The 4 mm plastic cover of a towed hull needs a seat under its crown at each end, where its inside is an arc of 896 mm radius reaching 23 degrees each side of the top. The cover ends 40.8 mm beyond the face of a steel end frame, whose upper edge is a concentric arc of 892 mm radius, and three M6 screws come down at the top and 17.5 degrees to each side, 21.8 mm from that face. In cold, deep sea water the cover's shoulders shrink inward by about 3 mm and must stay free, someone may lean on the end with 250 N, and four seats are needed a year.

A curved ledge standing out from the frame does the job. I cut a strip of 6.35 mm 316 by laser, roll it to one radius and weld it to the frame's face. The outer face is at 896 mm, so the cover rests on it directly, while the frame's own edge stays 4 mm lower.

The strip is 40 mm wide and ends just inside the cover's edge. It spans 19 degrees each side of the top: enough for about 20 mm of metal beyond the outer screw holes, but short of the shoulders, which can shrink freely.

The thickness gives each M6 screw about one diameter of thread without a nut that nobody could reach. The holes are tapped after welding, so heat does not distort the threads. If only 40 mm of the strip's length carried 250 N at its edge, bending would be about 37 MPa.

CAD program (CadQuery, mm):

```python
"""Seam hoop. Carries the end of the top cover by its crown, and leaves its shoulders free to shrink

Drawn with y up and the frame's face at z = 0; z runs toward the cover's end, and the arcs' centre lies at y = -54.
"""

import math
import cadquery as cq

PLATE_T = 6.35
TOP = 846
CROWN_R = 900
WALL = 4
HOOP_W, HOOP_HALF_ANGLE, HOOP_SCREW_X, HOOP_SCREW_ANGLES = 40, 19, (-20, -1680), (-17.5, 0, 17.5)
FRAME_X = (-45, -395, -810, -1300, -1655)


def polar(radius, angle):
    return radius * math.cos(math.radians(angle)), radius * math.sin(math.radians(angle))


def on_crown(x, angle):
    """A place on the cover's outside, at x from the frame's face and an angle from the top; its z points outward."""
    px, py = polar(CROWN_R, 90 + angle)
    return cq.Plane(origin=(px, TOP - CROWN_R + py, x), xDir=(0, 0, 1), normal=(*polar(1, 90 + angle), 0))


outer_r = CROWN_R - WALL
inner_r = outer_r - PLATE_T

hoop = (
    cq.Workplane("XY", origin=(0, TOP - CROWN_R, 0))
    .moveTo(*polar(outer_r, 90 - HOOP_HALF_ANGLE))
    .threePointArc(polar(outer_r, 90), polar(outer_r, 90 + HOOP_HALF_ANGLE))
    .lineTo(*polar(inner_r, 90 + HOOP_HALF_ANGLE))
    .threePointArc(polar(inner_r, 90), polar(inner_r, 90 - HOOP_HALF_ANGLE))
    .close()
    .extrude(HOOP_W)
)

for angle in HOOP_SCREW_ANGLES:
    place = on_crown(HOOP_SCREW_X[0] - FRAME_X[0] - PLATE_T / 2, angle)
    hoop = hoop.cut(cq.Workplane(place).circle(3).extrude(20, both=True))

result = hoop
```
